- Job: the right side of a transparent, static-dissipative dry cabinet. It closes two stacked chambers and carries their racks.
- Datum: y runs back from the cabinet's sealing face, z up from the bench. The inner face is 222.5 from the centre plane.
- Front frame covers y 0 to 6. A post seats on the outside, behind the frame, to y 18.4.
- Panels butt against the inner face: bottom z 3 to 9, divider 228.5 to 234.5, top 454 to 460, back y 451 to 457.
- Rack screws, M3: y 59.5 and 364.5, each at z 25.5, 205.5, 257.5 and 437.5.
- Ground screws must reach from outside to inside at (59.5, 205.5), (59.5, 257.5), (364.5, 437.5) and (410.5, 437.5).
- Gas bush, 13.7 across, at (41, 68).
- Each rack brings 30 N down. Gas pressure is about 12 Pa.
- Wiped with alcohol. 1,000 a year.

The wall must be seen through, cemented on four sides and screwed into, and alcohol must not craze it. PVC sheet with a dissipative coat does all of that.

I take 6 mm. The pressure asks for far less, but an M3 thread in plastic wants two diameters, and 6 mm gives exactly that without inserts. Five rack holes are therefore tapped. The four ground positions are 3.2 mm clearance holes, because those screws must pass through to a nut.

The panel is 451 x 457 mm and laps the edges of the top, bottom and back, so every joint is a plain butt joint. It is CNC routed, holes included; a laser would release corrosive gas from PVC. The outer edges at top, bottom and rear are rounded to R2. The front edge stays square, since the frame and the post both seat there. The port is 13.8 mm, leaving 0.1 on the diameter for cement.

The model, in OpenSCAD:

```openscad
// Right wall, laid on its inner face (z = 0): x here is the cabinet's y, y is its z, and z points out of the cabinet.

$fn = 96;

SIZE = 457;
T = 6;
EDGE_R = 2;
HALF = SIZE / 2;
FOOT_H = 3;
BOTTOM = FOOT_H;
MID = FOOT_H + HALF;
TOP = FOOT_H + SIZE;
M3_CLOSE = 3.2;
PORT = [41, BOTTOM + 65];  // [y, z]; the inlet takes a tube fitting
PORT_D = 13.8;
RACK_Z = [MID + 116, MID - 116];
RACK_Y = 212;
RACK_SPAN = 305;
RACK_SCREW = 90;
TERMINAL_SCREWS = 46;
FRONT_Y = RACK_Y - RACK_SPAN / 2;
REAR_Y = RACK_Y + RACK_SPAN / 2;
TOP_SCREW_Z = RACK_Z[0] + RACK_SCREW;
POLE_Y = REAR_Y + TERMINAL_SCREWS;
RACK_HOLES = [for (z = RACK_Z, y = [FRONT_Y, REAR_Y], dz = [RACK_SCREW, -RACK_SCREW]) [y, z + dz]];
LINK_Z = [RACK_Z[0] - RACK_SCREW, RACK_Z[1] + RACK_SCREW];
TAPE_HOLES = [for (z = LINK_Z) [FRONT_Y, z]];
TERMINAL_HOLES = [for (y = [REAR_Y, POLE_Y]) [y, TOP_SCREW_Z]];
NUT_HOLES = concat(TAPE_HOLES, TERMINAL_HOLES);
PLAIN_HOLES = [for (h = RACK_HOLES) if (!contains(NUT_HOLES, h)) h];
eps = 0.1;

function contains(list, item) = len([for (i = list) if (i == item) i]) > 0;

// The wall's section between two limits, with both upper corners rounded.
module section(x0, x1) {
    hull() {
        translate([x0, 0])
            square([x1 - x0, T - EDGE_R]);
        for (x = [x0 + EDGE_R, x1 - EDGE_R])
            translate([x, T - EDGE_R])
                circle(EDGE_R);
    }
}

// The edge at x = T stays square; the other three are rounded.
module plate() {
    intersection() {
        translate([T, 0, 0])
            rotate([90, 0, 90])
                linear_extrude(SIZE)
                    section(BOTTOM, TOP);
        translate([0, TOP + 1, 0])
            rotate([90, 0, 0])
                linear_extrude(SIZE + 2)
                    section(T - 2 * EDGE_R, SIZE);
    }
}

module drill(holes, d) {
    for (h = holes)
        translate([h[0], h[1], -eps])
            cylinder(d = d, h = T + 2 * eps);
}

difference() {
    plate();
    drill(PLAIN_HOLES, 3);
    drill(NUT_HOLES, M3_CLOSE);
    drill([PORT], PORT_D);
}
```
